A hinged seat lid is held open by a flat steel prop, and this lug is the prop's pivot on the bench below. Datum: the pivot's axis, which runs fore and aft.

- Prop: 22 mm wide, 4.76 mm thick, reaching 357 mm from the pivot; it lies along the bench when folded and stands 5° past upright in use.
- Pivot: M8 bolt, 11 mm above the bench's flat steel top.
- Space: the closed lid's ceiling is 32 mm above the bench, and its end wall 41 mm outboard of the pivot.
- Load: 400 N down the prop, and a knock of 100 N fore or aft on its tip.
- Quantity: 60 a year.

The downward load is small; the knock decides the size. With the prop upright, 100 N acts 368 mm above the bench and bends the lug's foot by 36.8 N m.

I cut the lug from 6.35 mm S235 plate and make the foot 100 mm long. Its section modulus is then 672 mm³ and the stress 55 MPa. A foot only as long as the prop is wide would reach about 250 MPa and yield.

The prop itself does not stand this knock. Just above the lug its 22 × 4.76 mm section takes 34.4 N m, which is 414 MPa, and mild steel yields at 235. So I ask the prop's designer to make it 7.94 mm thick and of S355, which leaves 248 MPa at its bolt hole. It must thicken only on the face away from the lug, so the lug keeps its place and STRAP in the program its value. With 1.6 mm more on each face, the prop would catch under the open lid as it swings past upright.

The foot runs 70 mm to the side on which the prop folds and 30 to the other, where the lid's end wall is near. Above it the ends slope in to rounded top corners. The lug is 24 mm high, so the lid shuts over it with 8 mm to spare.

The 8.3 mm hole is a close fit on the M8 bolt, so that the prop does not wobble. The lug is one flat piece, welded along its foot. The folded prop lies against one face and down on the bench, so a bead on that side would keep it from folding. On the other face, a plain fillet small enough to pass under the bolt's nut has legs of 3.5 mm, and the knock would put about 360 MPa in it. So the foot has a 45° bevel 5 mm deep on that face, and is welded from there only, with the bead ground flush under the nut. The knock then puts 88 MPa in the weld.

CAD program (build123d, mm):

```python
"""Prop lug."""

from math import radians, sin, tan
from build123d import *

STRAP = 4.76
PLATE = 6.35
PROP_W = 22
BEVEL = 5
CUT = Mode.SUBTRACT


def across(axis, level):
    return {"X": Plane.YZ, "Y": Plane.ZX, "Z": Plane.XY}[axis].offset(level)


def spot(axis, point):
    return Vector(point[1], point[0]) if axis == "Y" else Vector(point[0], point[1])


def outline(axis, level, corners):
    """A closed outline; a corner's third number is its radius."""
    points, ends = [spot(axis, c) for c in corners], []
    with BuildSketch(across(axis, level)) as sketch:
        with BuildLine():
            for k, (here, corner) in enumerate(zip(points, corners)):
                radius = corner[2] if len(corner) > 2 else 0
                a, b = (points[k - 1] - here).normalized(), (points[(k + 1) % len(points)] - here).normalized()
                half = radians(a.get_angle(b)) / 2
                ends.append((here + a * radius / tan(half), here + b * radius / tan(half)))
                if radius:
                    ThreePointArc(ends[-1][0], here + (a + b).normalized() * (radius / sin(half) - radius), ends[-1][1])
            for (_, start), (end, _) in zip(ends, ends[1:] + ends[:1]):
                if (end - start).length > 1e-6:
                    Line(start, end)
        make_face()
    return sketch.sketch


def boss(axis, d, start, end, points=((0, 0),), mode=Mode.ADD):
    with BuildSketch(across(axis, start)) as sketch:
        with Locations(*(spot(axis, p) for p in points)):
            Circle(d / 2)
    extrude(sketch.sketch, end - start, mode=mode)


def holes(axis, d, points=((0, 0),), start=-4000, end=4000):
    boss(axis, d, start, end, points, CUT)


with BuildPart() as lug:
    extrude(outline("X", -STRAP / 2 - PLATE, [(-70, -PROP_W / 2), (30, -PROP_W / 2), (23, 13, 10), (-63, 13, 10)]), PLATE)
    holes("X", 8.3)
    chamfer(lug.faces().sort_by(Axis.X)[0].edges().sort_by(Axis.Z)[0], BEVEL)  # for the weld, on the face away from the prop

result = lug.part
```
